A bench-top plate handler stands on two feet; this is the right one. x runs outward and y back from the middle of the riser above it, z up from the bench.

- The riser's underside lies at z 12.7. It is lens-shaped, 198 mm along y and 62 mm wide, with M6 threads 14.5 mm deep at (12, 13.5), (12, -46) and (0, 80). It brings down 180 N.
- A second handler may be set down against the plane x = 120. Its rim there is 4 mm wide with its underside at z 5.3. Behind the rim a groove runs from x 124 to 128.4, its roof at z 9.3. Both span y ±70. Higher up, the button heads of the cover's screws stand 1.65 mm out from the side of each handler, opposite one another. This foot must hook in, so that the two can't drift apart.
- An M4 x 10 docking screw is driven from the front at x 69.5, z 4.5. Its head mustn't stand out beyond y -103.
- 150 a year.

The riser's height calls for exactly 12.7 mm, which is half-inch tooling plate, so I mill the foot from 6061-T6 and anodise it. The inner edge is an arc that follows the riser's lens shape and supports all of it. Three countersunk M6 screws come from below, so nothing touches the bench but the flat underside.

The outer edge carries the hook. A channel 8.2 mm wide with its floor at 5 mm takes the neighbour's 4 mm rim. Outside it stands a lip 2.3 mm thick and 9 mm high, which enters the groove. That leaves 0.3 mm under the rim and over the lip, so both machines still stand on the bench and not on each other. The lip is 130 mm long, shorter than the groove.

The channel is about twice as wide as the rim because the cover screws of the two handlers meet head to head and hold the neighbour 3.3 mm off. A channel of 4.2 mm, which just fits the rim, would allow 0.2 mm, and the rim would come down on the lip. So the lip stands 4 mm further out, at x 128.2 to 130.5, and the neighbour hooks in 3.3 to 4.2 mm away. At 3.3 mm its groove ends at x 131.7, which still clears the lip by 1.2 mm.

A notch 9 mm deep in the front edge hides the docking screw's head.

The part in OpenSCAD (millimetres):

```openscad
// Foot right.

$fn = 96;
eps = 0.01;

WIDTH = 432;
HALF = WIDTH / 2;
FRONT = -130;  // front and back edges in the machine's own y; only their distance counts here
BACK = 76;
PLATE = 12.7;  // half-inch tooling plate
FOOT_WAIST = 54.5;  // the curved inner edge, from the middle of the machine
FOOT_TOE = 87;
DOCK_X = 165.5;  // docking screw
DOCK_Z = 4.5;
DOCK_L = 130;  // length of the lip that hooks a neighbour's foot
DOCK_RIM = 4;  // the neighbour's rim
DOCK_FLOOR = 5;  // heights of the channel's floor and of the lip
DOCK_LIP = 9;
DOCK_GAP = 4;  // room for the cover screws' heads, which hold the neighbour 3.3 off
RISER_X = 96;
RISER_BOLTS = [[12, 13.5], [12, -46], [0, 80]];
PITCH = 0.7;  // M4
CLEAR = 6.6;  // M6
HEAD_D = 13.44;  // ISO10642, M6

edge = HALF - RISER_X;
half = (BACK - FRONT) / 2;
toe = FOOT_TOE - RISER_X;
waist = FOOT_WAIST - RISER_X;
dock = DOCK_X - RISER_X;

bulge = toe - waist;
curve_r = (half * half + bulge * bulge) / (2 * bulge);
rim_end = edge + DOCK_GAP + 6.5;
lip_start = edge + DOCK_GAP + DOCK_RIM + 0.2;
inner_r = 3.2;
slot_w = 7.5;  // the docking screw's slot
slot_r = 2.1;

// A blind thread along -z, and its core hole three pitches deeper.
// It opens into a wall that is flat over this width and curves away beside it.
module tap(d, depth, flat) {
    difference() {
        translate([0, 0, -depth])
            cylinder(d = d, h = depth + eps);
        for (s = [-1, 1])
            translate([s * (flat / 2 + eps + d / 2), 0, 0.5])
                cube([d, 2 * d, 1], center = true);
    }
    translate([0, 0, -depth - 3 * PITCH])
        cylinder(d = d - PITCH, h = 3 * PITCH + eps);
}

// A countersunk hole that goes up from z = 0.
module countersink(depth) {
    translate([0, 0, -eps])
        cylinder(d1 = HEAD_D + 2 * eps, d2 = CLEAR, h = (HEAD_D - CLEAR) / 2 + eps);
    cylinder(d = CLEAR, h = depth + eps);
}

// A rounded rectangle between these edges.
module span(x0, x1, y0, y1, radius) {
    hull()
        for (x = [x0 + radius, x1 - radius], y = [y0 + radius, y1 - radius])
            translate([x, y])
                circle(r = radius);
}

module plan() {
    hull() {
        offset(r = 10) offset(delta = -10)
            intersection() {
                translate([waist + curve_r, 0])
                    circle(r = curve_r, $fn = 720);
                translate([waist - 1, -half])
                    square([edge - 3 - waist + 1, 2 * half]);
            }
        for (y = [-half + 3, half - 3])
            translate([edge - 3, y])
                circle(r = 3);
    }
}

// The channel's floor, with fillets where it meets the plate.
module channel_floor() {
    translate([edge - 1, -DOCK_L / 2])
        square([rim_end - edge + 1, DOCK_L]);
    difference() {
        translate([edge - 1, -DOCK_L / 2 - inner_r])
            square([inner_r + 1, DOCK_L + 2 * inner_r]);
        for (s = [-1, 1])
            translate([edge + inner_r, s * (DOCK_L / 2 + inner_r)])
                circle(r = inner_r);
    }
}

difference() {
    union() {
        linear_extrude(PLATE)
            plan();

        // the channel that a neighbour's foot hooks into
        linear_extrude(DOCK_FLOOR)
            channel_floor();
        translate([lip_start, -DOCK_L / 2, 0])
            cube([rim_end - lip_start, DOCK_L, DOCK_LIP]);
    }

    // docking screw
    translate([0, 0, -eps])
        linear_extrude(8.5 + eps)
            span(dock - slot_w / 2, dock + slot_w / 2, -half - 9, -half + 9, slot_r);
    translate([dock, -half + 9, DOCK_Z])
        rotate([90, 0, 0])
            tap(4, 11, slot_w - 2 * slot_r);

    for (p = RISER_BOLTS)
        translate([p[0], p[1], 0])
            countersink(PLATE);
}
```
